- Stands between a spacecraft's battery and its cold aluminium deck, to save the heat of a 20 W battery heater.
- Four support the battery, one at each foot.
- Each foot is 13 mm wide and 11 mm high, with an M5 screw through its middle into the deck.
- The battery must stand 3 to 5 mm clear of the deck, which can be 30 K colder.
- Load on each: about 550 N at launch (30 kg at 7.5 g, shared by four), plus some 5 kN from the tightened screw.
- Vacuum; no creep that would loosen the screw.
- Four a year.

This needs a stiff insulator. Phenolic laminate conducts about 0.3 W/m K and bears far more pressure than a soft plastic before it creeps.

It is a plain ring, 13 mm across to match the foot, with a 5.5 mm bore for the screw and 4 mm high. That gives 109 mm² of bearing area: 5.5 kN makes 50 MPa, which the laminate carries.

Four rings pass 4 × 0.3 × 109 / 4 = 33 mW/K, or 1 W at 30 K. In aluminium the same rings would pass over 500 times as much. The steel screws remain a bridge that the rings cannot cut.

All four are turned from rod, drilled and parted off, and then faced to the same height.

CAD program (CadQuery, mm):

```python
"""Battery spacer."""

import cadquery as cq

BATTERY_RISE = 4

d = 13
bore = 5.5
length = BATTERY_RISE

result = cq.Workplane("XY").circle(d / 2).circle(bore / 2).extrude(length)
```
